One piece must guide a drone's battery from above and carry what sits over it. Craft datum: middle x = 0, ground z = 0, y toward the tail.

- Battery: ±13.3 wide, top at z 21.7, slides in from the tail to y -2.4.
- Battery plug: flange top at z 18.4, on lower-shell posts at (±7.4, -6.4). The 1.4 x 6 screws that hold it also hold this piece; ramming the battery home puts 30 N on the plug.
- Rear support: shell pillars at x ±13.5 to 14.7, y 39 to 42.4, top z 21.9. The top shell comes down to z 24 outboard of them, from x ±15.9 outward.
- Flight board: underside z 38; rear holes (±12, -1.5).
- Barometer: under that board at (0, -8.9), face at z 37. It needs a 4 mm foam cube pressed on it by 0.45.
- Video module: underside z 26.3; holes (±9.5, 30).

Both boards take 1.4 screws. Loose leads must not reach the battery's path. Yearly need: 200,000.

The piece is a frame with posts at many heights, which one ABS moulding gives without extra parts.

The frame lies at z 21.9, level with the pillars, so the battery slides 0.2 below it. It is 1 mm thick, 27.2 wide and 58.4 long. Only two rails, 2.8 wide, run over the battery's edges. Three cross bars join them and keep leads up, and the openings between save weight. A rib 1.3 high stiffens each rail. The rear edge is bevelled underneath, to lead the battery in.

At the front, two bosses reach down to the plug's flange, so the same screws clamp both and the roof helps to steady the posts against the 30 N. At the rear, ears 2.1 thick fill the gap between pillars and top shell and need no screws.

Posts rise to z 38 for the flight board and 26.3 for the video module. The foam's post ends at 37 + 0.45 - 4 = 33.45, which sets the squeeze.

CAD program (CadQuery, mm):

```python
"""Bay roof."""

import math
import cadquery as cq

WALL = 0.95
SHELL = 1.0
SMALL = 1.4  # thread-forming screws
PILOT = {SMALL: 1.1}
CLEAR = {SMALL: 1.6}
HEAD_ROOM = {SMALL: 2.9}
BOSS = {SMALL: 3.0}
POCKET_Z = 25
HULL_Z = 5.8
BOARD_T = 0.8
FLIGHT_AT = (0, -20.5, 38)
FLIGHT_HOLES = (12, 19)
BAROMETER = (0, 11.6)
FOAM_T = 4
FOAM_POST = 3
BAROMETER_H = 1
FOAM_PRESS = 0.45
VIDEO_AT = (0, 27, 26.3)
VIDEO_HOLES = (9.5, 3)
PACK_Y = -2.4
PACK_Z = HULL_Z + SHELL
PACK_H = 14.9
PACK_PLAY = 0.2
CHARGER_AT = (0, 5.6, 16.6)
PLUG_SCREW = (7.4, -6.4)
ROOF_RAIL, ROOF_END, ROOF_BARS, ROOF_EAR = (10.8, 13.6), 49.4, (14, 30, 41), (17.1, 39, 42.4)  # from x, to x; y; y; an ear's reach, from y, to y


def lean(height, draft):
    return abs(height) * math.tan(math.radians(draft))


def block(x0, x1, y0, y1, z0, z1, draft=0):
    """A block that stands at z0 and leans in by the draft on its way to z1."""
    base = cq.Workplane("XY", origin=((x0 + x1) / 2, (y0 + y1) / 2, z0)).rect(x1 - x0, y1 - y0)
    return base.extrude(z1 - z0, taper=draft) if draft else base.extrude(z1 - z0)


def turned(profile, at):
    """A profile of (radius, height) revolved about the vertical axis at that place."""
    return cq.Workplane("XZ").polyline(profile).close().revolve(360, (0, 0), (0, 1)).translate((at[0], at[1], 0))


def post(at, d, root, tip, draft=0.5):
    """A boss, d across at its tip and wider by the draft toward its root."""
    return turned([(0, root), (d / 2 + lean(tip - root, draft), root), (d / 2, tip), (0, tip)], at)


def sides(at):
    return [(at[0], at[1]), (-at[0], at[1])]


def pilot(at, screw, mouth, end):
    """The hole for a thread-forming screw, with its lead-in."""
    way, r, taper = math.copysign(1, end - mouth), PILOT[screw] / 2, lean(end - mouth, 0.3)
    return turned([(0, mouth - way), (r + 0.2, mouth - way), (r + 0.2, mouth), (r + taper, mouth + way * 0.3), (r - taper, end), (0, end)], at)


def counterbore(at, screw, outside, seat, through):
    r = HEAD_ROOM[screw] / 2
    return turned([(0, outside), (r + lean(seat - outside, 0.5), outside), (r, seat), (CLEAR[screw] / 2, seat), (CLEAR[screw] / 2, through), (0, through)], at)


PACK_TOP = PACK_Z + PACK_H
POWER_Z = CHARGER_AT[2] + BOARD_T
ROOF_Z = PACK_TOP + PACK_PLAY
FOAM_Z = FLIGHT_AT[2] - BAROMETER_H + FOAM_PRESS - FOAM_T
ROOF_SEAT = POWER_Z + 2  # where the screws that hold roof and plug bear

# Holds the pack down along its whole way, keeps the leads off it, and carries the video module, the flight board's rear end and the barometer's foam
(inner, outer), top, front = ROOF_RAIL, ROOF_Z + SHELL, PLUG_SCREW[1] - 2.6
barometer = (0, FLIGHT_AT[1] + BAROMETER[1])
flight_holes = sides((FLIGHT_HOLES[0], FLIGHT_AT[1] + FLIGHT_HOLES[1]))
video_holes = sides((VIDEO_HOLES[0], VIDEO_AT[1] + VIDEO_HOLES[1]))

roof = block(-outer, outer, front, ROOF_END, ROOF_Z, top).edges("|Z").fillet(1.5)
edges = (PACK_Y + 0.5, *ROOF_BARS, ROOF_END + 5)
for y0, y1 in zip(edges, edges[1:]):
    roof = roof.cut(block(-inner, inner, y0 + 1, y1 - 1, ROOF_Z - 1, top + 1).edges("|Z").fillet(1.5))
pads = cq.Workplane("XY", origin=(0, 0, ROOF_Z))
roof = roof.union(pads.pushPoints([barometer]).circle(FOAM_POST / 2 + 0.6).extrude(SHELL))
roof = roof.union(pads.pushPoints(video_holes).circle(BOSS[SMALL] / 2 + 0.4).extrude(SHELL))

rib = block(inner + 0.7, inner + 1.7, front + 1, ROOF_EAR[2], top - 0.1, top + 1.3, 0.5)  # stiffening ribs
ear = block(outer - 0.6, ROOF_EAR[0], ROOF_EAR[1], ROOF_EAR[2], ROOF_Z, POCKET_Z - SHELL)
for shape in (rib, ear):
    roof = roof.union(shape).union(shape.mirror("YZ"))

for at in sides(PLUG_SCREW):
    roof = roof.union(post(at, HEAD_ROOM[SMALL] + 2 * WALL, ROOF_Z + 0.1, POWER_Z + 1))
for at in flight_holes:
    roof = roof.union(post(at, BOSS[SMALL] - 0.1, top - 0.1, FLIGHT_AT[2]))
for at in video_holes:
    roof = roof.union(post(at, BOSS[SMALL], top - 0.1, VIDEO_AT[2]))
roof = roof.union(post(barometer, FOAM_POST, top - 0.1, FOAM_Z))

for at in sides(PLUG_SCREW):
    roof = roof.cut(counterbore(at, SMALL, top + 2, ROOF_SEAT, POWER_Z))
for at in flight_holes:
    roof = roof.cut(pilot(at, SMALL, FLIGHT_AT[2], FLIGHT_AT[2] - 4))
for at in video_holes:
    roof = roof.cut(pilot(at, SMALL, VIDEO_AT[2], VIDEO_AT[2] - 3.7))

lead_in = (
    cq.Workplane("YZ")
    .polyline([(ROOF_END - 1, ROOF_Z), (ROOF_END + 0.3, ROOF_Z + 0.5), (ROOF_END + 0.3, ROOF_Z - 1), (ROOF_END - 1, ROOF_Z - 1)])
    .close()
    .extrude(20, both=True)
)
roof = roof.cut(lead_in)

result = roof
```
